- First segment of a robot's finger or thumb. It swings from a knuckle on the palm and carries the next segment.
- Datum: the knuckle's pin; x to the back of the hand, y along the pin, z up.
- Palm: a fork with a 9 mm slot and a 2 mm pin. The slot ends 5.8 mm above the pin and is hollowed to radius 8.3 round it; the cheeks are rounded to radius 8.
- Next segment: an 8.4 mm tongue on a 2 mm pin at z = -32; it needs the same room to swing.
- Each knuckle bends 65 degrees toward -x, and must stop when straight.
- A spring on each pin opens it: coil 5.6 mm outside and 3.7 mm wide, legs 11.5 mm long.
- A 0.6 mm cord closes it, running at x = -5.5 with up to 75 N.
- Fingers stand 18 mm apart.
- 160 a year.

The segment is a tongue at the top and a fork at the bottom, with a spring slot and a cord hole inside. Powder-printed PA12 makes these hidden shapes in one go, and stays white without paint.

It is 17 mm wide, which leaves 1 mm between fingers, and 15.6 mm thick with 5.5 mm edges. The 8.4 mm tongue has 0.3 mm of play a side in the palm's fork. It turns on a 2.4 mm hole, while the lower pin is held in 2 mm holes in cheeks 4 mm thick.

A 4.2 mm slot in the tongue takes the spring, and lets the cord cut the corner as the knuckle bends. That leaves two walls of 2.1 mm on the pin: 75 / (4.2 x 2) = 9 MPa at full pull. A flat channel inside, down the middle, holds the springs' legs.

A heel on the back meets the palm and stops the finger. It rises 5.5 mm above the pin, 0.3 mm short of the slot's end, and the pin has 0.2 mm of play. At 7.8 mm from the pin that is 0.5 / 7.8 = 0.064, so the stop comes up to 4 degrees past straight. That misses the brief: the heel must rise 5.8 + 0.2 = 6 mm, to meet the slot's end with the finger straight and the play taken up. If a print's heel stands too high, it is filed until the finger comes straight. The cord runs in a 1.8 mm hole.

The model, in FreeCAD:

```python
"""Long phalanx."""

import FreeCAD as App
import Part
from FreeCAD import Vector

FINGER_T, FINGER_W, FINGER_EDGE_R, TONGUE_W, FINGER_PLAY = 15.6, 17, 5.5, 8.4, 0.3
KNUCKLE_R, KNUCKLE_RELIEF, FINGER_PIN_D, TENDON_R, TENDON_HOLE = 8, 5.8, 2, 5.5, 1.8
CORD_ENTRY = 6.2  # the cord spans a knuckle freely from so far before its pin to so far past it
TORSION_WIRE = 0.6
TORSION_D = 5
TORSION_X, TORSION_SLOT = (FINGER_PIN_D + TORSION_WIRE - TORSION_D) / 2, (1.5, 4.2)  # the coil bears on the pin, and each leg on the back of its slot
Y, Z = Vector(0, 1, 0), Vector(0, 0, 1)


def pad(x, y, z):
    """A block between two values on each axis."""
    return Part.makeBox(*(abs(b - a) for a, b in (x, y, z)), Vector(min(x), min(y), min(z)))


def rod(start, way, d, length):
    return Part.makeCylinder(d / 2, length, Vector(*start), way)


def finger_bar(top, low):
    bar = pad((-FINGER_T / 2, FINGER_T / 2), (-FINGER_W / 2, FINGER_W / 2), (low, top))
    return bar.makeFillet(FINGER_EDGE_R, [e for e in bar.Edges if e.BoundBox.ZLength > (top - low) / 2])


def knuckle_room(y0, y1, way):
    """What a segment gives up, between two values of y, to the next one round a pin at the origin; way is the next one's side."""
    z = (-KNUCKLE_RELIEF, 20) if way > 0 else (-20, KNUCKLE_RELIEF)
    block = pad((-20, 20), (y0, y1), z)
    barrel = rod((0, min(y0, y1), 0), Y, 2 * (KNUCKLE_R + FINGER_PLAY), abs(y1 - y0))
    return block.fuse(barrel).removeSplitter()


def fork_slot():
    return knuckle_room(-TONGUE_W / 2 - FINGER_PLAY, TONGUE_W / 2 + FINGER_PLAY, -1)


def leg_slot(low, high):
    """Takes the leg of a knuckle's spring, between two heights from its pin."""
    depth, width = TORSION_SLOT
    back = TORSION_X + (TORSION_D + TORSION_WIRE) / 2
    return pad((back - depth, back), (-width / 2, width / 2), (low, high))


length = 32

a, b = Vector(KNUCKLE_R, -FINGER_W, 0), Vector(-KNUCKLE_R, -FINGER_W, 0)
c, d = Vector(-KNUCKLE_R, -FINGER_W, -length), Vector(KNUCKLE_R, -FINGER_W, -length)
profile = Part.Wire([
    Part.Arc(a, Vector(0, -FINGER_W, KNUCKLE_R), b).toShape(),
    Part.LineSegment(b, c).toShape(),
    Part.Arc(c, Vector(0, -FINGER_W, -length - KNUCKLE_R), d).toShape(),
    Part.LineSegment(d, a).toShape(),
])
segment = Part.Face(profile).extrude(Vector(0, 2 * FINGER_W, 0))
segment = segment.fuse(pad((0, FINGER_T / 2), (-TONGUE_W / 2, TONGUE_W / 2), (0, KNUCKLE_RELIEF - FINGER_PLAY))).removeSplitter()
segment = segment.common(finger_bar(10, -length - 10))
for s in (1, -1):
    segment = segment.cut(knuckle_room(s * TONGUE_W / 2, s * FINGER_W, 1))
segment = segment.cut(rod((0, -FINGER_W, 0), Y, FINGER_PIN_D + 0.4, 2 * FINGER_W))
segment = segment.cut(pad((-10, 10), (-TORSION_SLOT[1] / 2, TORSION_SLOT[1] / 2), (-CORD_ENTRY, 10)))  # for the spring, and for the cord as it cuts the corner
segment = segment.cut(leg_slot(-length, 0))
segment = segment.cut(fork_slot().translated(Vector(0, 0, -length)))
segment = segment.cut(rod((0, -FINGER_W, -length), Y, FINGER_PIN_D, 2 * FINGER_W))
segment = segment.cut(rod((-TENDON_R, 0, -CORD_ENTRY), -Z, TENDON_HOLE, length))

result = segment.removeSplitter()
Part.show(result)
```
